The armature of a valve's solenoid slides in a tube full of oil. This part closes the tube's rear end. Lengths count back from the case's rear face.

- Seal the 21.9 mm tube, which stands 5.5 mm out and must stay free lengthwise.
- Stop the 17.6 mm armature at 6 mm.
- Guide and seal a spring adjuster: 9.9 x 6 mm head, front at 11.5 mm, M5 stem, 1 mm travel each way, stopped rearward by this part; 8 mm lock nut at 23.5 mm.
- Take a guard cap, 26 mm outside, with an M20x1 thread, seated at 19 mm.
- Let air out on top past an M4 screw with an 8 mm washer.
- The case has four M4 threads on a 24 mm square, between M5 screw heads, 8.5 mm wide, on a 36.5 mm square.
- Hold 210 bar of mineral oil if the drain is misplumbed.
- 3,000 a year.

Tube, armature, adjuster and guard cap share one axis, so the cover is turned from free-cutting steel bar, 11SMnPb30, then drilled and phosphated. At 41 mm diameter it clears the M5 heads by 1 mm.

The tube's O-ring lies in a 24.9 mm step, 2.7 mm deep, which the case's face closes, so no inside groove has to be cut. At 210 bar the oil pushes on this circle with 487 mm² x 21 MPa = 10.2 kN, or 2.6 kN for each M4 screw. The 22 mm socket is 6 mm deep: its floor stops the armature and leaves the tube 0.5 mm free.

The 10 mm adjuster bore has a coned mouth that leads the O-ring in, and it ends 1 mm behind the head. The lock nut sits in a 14 mm well with room for a box spanner. The bleed drilling starts from a flat for the washer and breaks into the 15 mm chamber ahead of the adjuster.

The part in build123d (millimetres):

```python
"""Rear cover; z counts back from the case's rear face, and +x is up."""

from math import radians, tan
from build123d import *

DRILL_POINT = 140
EDGE = 0.5
PITCH, FINE = {3: 0.5, 4: 0.7, 5: 0.8, 8: 1.25}, 1
GLAND_DEPTH = 1.5
GLAND_W = 2.7
LEAD_IN = 60
FLARE = 0.8
FLARE_L = FLARE / tan(radians(LEAD_IN / 2))
CASE_L = 55.5
TUBE_D = 22
TUBE_PLAY = 0.1
POLE_FACE = 19
ARMATURE_L = 38
STROKE = 2
IDLE = 1.5
SHIM_T = 1
COVER_D = 41
COVER_L = 19
COVER_PITCH = 24
COVER_CLEAR = 4.5
NECK_D = 20
NECK_L = 7
AIR_ROOM_D = 15
BLEED_AT = 11
BLEED_D = 4
BLEED_SEAT_R = 17.5
BLEED_SEAT_D = 8.2
BLEED_THREAD = 7
BLEED_HOLE = 10.5
ADJUSTER_AT = 11.5
ADJUSTER_D = 10
ADJUSTER_HEAD = 6
ADJUSTER_STEM = 5
ADJUSTER_TRAVEL = 1
NUT_AT, NUT_WELL_D = 23.5, 14  # room for a box spanner
ARMATURE_AT = POLE_FACE + SHIM_T + STROKE
SOCKET = ARMATURE_AT + ARMATURE_L + IDLE - CASE_L
ADJUSTER_END = ADJUSTER_AT + ADJUSTER_HEAD + ADJUSTER_TRAVEL


def thread_end(d, pitch, shoulder, tip):
    """Outline of a threaded stub: relief at the shoulder, chamfer at the tip."""
    root = d / 2 - 0.75 * pitch
    return [(root, shoulder), (root, shoulder + 2 * pitch), (d / 2, shoulder + 2 * pitch), (d / 2, tip - 0.75 * pitch), (root, tip)]


def barrel(d, z0, z1, edge=EDGE):
    """Outline of a cylinder with both edges broken."""
    return [(d / 2 - edge, z0), (d / 2, z0 + edge), (d / 2, z1 - edge), (d / 2 - edge, z1)]


def steps(z, *rows):
    """Outline of stepped cylinders from z, a row (diameter, up to) each."""
    return [point for (d, end), start in zip(rows, [z, *(row[1] for row in rows)]) for point in ((d / 2, start), (d / 2, end))]


COVER_OUT = [*barrel(COVER_D, 0, COVER_L, 0.3), *thread_end(NECK_D, FINE, COVER_L, COVER_L + NECK_L)]
COVER_IN = [*steps(0, (TUBE_D - TUBE_PLAY + 2 * GLAND_DEPTH, GLAND_W), (TUBE_D, SOCKET), (AIR_ROOM_D, BLEED_AT)),
            (ADJUSTER_D / 2 + FLARE, BLEED_AT), *steps(BLEED_AT + FLARE_L, (ADJUSTER_D, ADJUSTER_END))]
UP = (Align.CENTER, Align.CENTER, Align.MIN)
RIGHT = Rot(Y=90)


def rounded(corners, plane=Plane.XY):
    """A face through corners (u, v) or (u, v, radius)."""
    with BuildSketch(plane) as sketch:
        Polygon(*[corner[:2] for corner in corners], align=None)
        for u, v, *radius in corners:
            if radius:
                fillet(sketch.vertices().sort_by_distance((u, v, 0))[0], *radius)
    return sketch.sketch


def turned(outside, inside=None):
    """The half section between two outlines."""
    return rounded([*outside, *(inside or [(0, outside[0][1]), (0, outside[-1][1])])[::-1]], Plane.XZ)


def drill(d, depth):
    """Cuts a hole that ends in the drill's point at the current locations."""
    point = d / 2 / tan(radians(DRILL_POINT / 2))
    add(Solid.revolve(rounded([(0, 0), (d / 2, 0), (d / 2, -depth), (0, -depth - point)], Plane.XZ).face(), 360, Axis.Z), mode=Mode.SUBTRACT)


with BuildPart() as cover:
    revolve(turned(COVER_OUT, [*COVER_IN, *steps(ADJUSTER_END, (ADJUSTER_STEM, NUT_AT), (NUT_WELL_D, COVER_L + NECK_L))]))
    with GridLocations(COVER_PITCH, COVER_PITCH, 2, 2):
        Hole(COVER_CLEAR / 2)
    with Locations(Pos(BLEED_SEAT_R, 0, BLEED_AT) * RIGHT):
        Cylinder(BLEED_SEAT_D / 2, 5, align=UP, mode=Mode.SUBTRACT)
        Hole(BLEED_D / 2, BLEED_THREAD)
        drill(BLEED_D - PITCH[BLEED_D], BLEED_HOLE)

result = cover.part
```
